Inside a robot's forearm this part takes drive from a toothed pulley at the rear to a bevel gear at the front, at 4,000 rpm and at most 3.8 N m, while a separate 8 mm shaft turns inside it. From its front end, the gear's key is centred at 13.2 mm, a 15 x 24 x 5 ball bearing sits from 18.7 to 23.7, a second one from 352 to 357, and the pulley's key is centred at 367.5. Gear and pulley have 15 mm bores with 3 mm keyways. The inner shaft runs in flanged 8 x 12 x 3.5 bearings, one at each end, with a plain one behind the front flange; the rear flange seats at 376. A tube with a 21 mm bore surrounds the middle. The front bearing must take the gear's thrust and the rear one must float. 300 a year.

One shaft must carry torque outside and bearings inside. I turn it from C45 steel, 376 mm long with a 9 mm bore, and grind its bearing seats.

The middle stays 17 mm thick, 2 mm clear of the surrounding tube. Only the ends are turned down, which leaves shoulders. The front seat is 15.01 mm, tight, and its shoulder at 23.7 places the bearing that takes the gear's thrust. The rear seat is 14.98 mm, so that bearing slides, with 0.5 mm before its shoulder.

The ends are bored to 12 mm, 6.5 deep in front for two bearings and 3 deep behind. Both keyseats lie clear of these bores, where 1.2 mm of wall remains under the key. Counting only an 11.4 x 9 mm tube there, 3.8 N m gives 3,800 x 5.7 / 1,014 = 21 MPa. Over the 333 mm between bearings the bare tube's first critical speed is about 21,000 rpm, far above 4,000.

The part in FreeCAD (millimetres):

```python
"""Tube shaft."""

import math
import FreeCAD as App
import Part
from FreeCAD import Vector

FOREARM = 485
SEAT = 0.01
LIGHT_FIT, SLIDING_FIT = 0.004, 0.02  # under size: of the bores for the wrist's small, fast bearings (K6), and of a shaft where its ring must float
THICK_T = 6.35
STACK_X = -14
TUBE_SHAFT_D, TUBE_SHAFT_BORE, TUBE_STOCK_D, TUBE_SHAFT_L, TUBE_TAIL_L = 15, 9, 17, 376, 24.5  # only its two ends are turned down
KEY_W, KEY_L, KEY_DEPTH = 3, 8, 1.8  # keys of the wrist's shafts, DIN 6885 A, 3 wide as on 8 mm servo shafts
SHIM_T = 0.5
WRIST_BELT = (3, 85, 32, 32, 1)  # pitch, teeth, driven, driver, spare: HTD profile; an idler takes up the spare teeth
BEND_BELT_OUT = 14
TUBE_BEARING_WIDTH = 5  # ball bearing 6802 C3
CORE_BEARING_OD, CORE_BEARING_WIDTH = 12, 3.5  # ball bearing MR128
BEARING_FLANGE_T = 0.8
SMALL_MITRE_BACK = 16.5  # from the cone's apex
TUBE_MITRE_BACK = 36  # its long hub puts the key behind the core shaft's bearings


def pitch_r(teeth, pitch):
    return teeth * pitch / (2 * math.pi)


def centres(belt):
    """The distance between the axes at which a belt is taut."""
    pitch, teeth, driven, driver, spare = belt
    straight = (teeth - spare - (driven + driver) / 2) * pitch
    step = pitch_r(driven - driver, pitch)
    return (straight + math.sqrt(straight ** 2 - 8 * step ** 2)) / 4


CROSS_X = centres(WRIST_BELT)
STACK_BACK = STACK_X + THICK_T
TO_STACK = FOREARM - CROSS_X + STACK_BACK
TUBE_MITRE_KEY = TUBE_MITRE_BACK - 1 - KEY_L / 2
TUBE_FRONT, TUBE_SHOULDER = SMALL_MITRE_BACK + SHIM_T + BEARING_FLANGE_T, TUBE_MITRE_BACK + SHIM_T + TUBE_BEARING_WIDTH  # from the gears' apex


def turned(profile):
    """A profile of (radius, height), revolved about the z axis."""
    points = [Vector(r, 0, z) for r, z in profile]
    face = Part.Face(Part.makePolygon(points + points[:1]))
    return face.revolve(Vector(0, 0, 0), Vector(0, 0, 1), 360)


def key_shape(z):
    x = TUBE_SHAFT_D / 2 - KEY_DEPTH
    y = KEY_W / 2
    low, high = z - KEY_L / 2, z + KEY_L / 2
    a, b = Vector(x, -y, low + y), Vector(x, -y, high - y)
    c, d = Vector(x, y, high - y), Vector(x, y, low + y)
    outline = Part.Wire([
        Part.LineSegment(a, b).toShape(),
        Part.Arc(b, Vector(x, 0, high), c).toShape(),
        Part.LineSegment(c, d).toShape(),
        Part.Arc(d, Vector(x, 0, low), a).toShape(),
    ])
    return Part.Face(outline).extrude(Vector(KEY_W, 0, 0))


KEYS = [z - TUBE_FRONT for z in (TUBE_MITRE_KEY, TO_STACK - BEND_BELT_OUT)]
COLLAR = (TUBE_SHOULDER - TUBE_FRONT, TUBE_SHAFT_L - TUBE_TAIL_L)
CORE_SEATS = [count * CORE_BEARING_WIDTH - BEARING_FLANGE_T + 0.3 for count in (2, 1)]  # depths in the tube shaft's ends: the flanges seat, not the rings


def shaft_profile():
    r = (TUBE_SHAFT_D - SLIDING_FIT) / 2
    near = r + (SLIDING_FIT + SEAT) / 2
    inner, stock, end = TUBE_SHAFT_BORE / 2, TUBE_STOCK_D / 2, TUBE_SHAFT_L
    seat = (CORE_BEARING_OD - LIGHT_FIT) / 2
    front, rear = CORE_SEATS
    return [
        (inner, front), (seat, front), (seat, 0.2), (seat + 0.2, 0),
        (near - 0.3, 0), (near, 0.3),
        (near, COLLAR[0]), (stock, COLLAR[0]), (stock, COLLAR[1]), (r, COLLAR[1]),
        (r, end - 0.3), (r - 0.3, end),
        (seat + 0.2, end), (seat, end - 0.2), (seat, end - rear), (inner, end - rear),
    ]


shaft = turned(shaft_profile())
for z in KEYS:
    shaft = shaft.cut(key_shape(z))

result = shaft
Part.show(result)
```
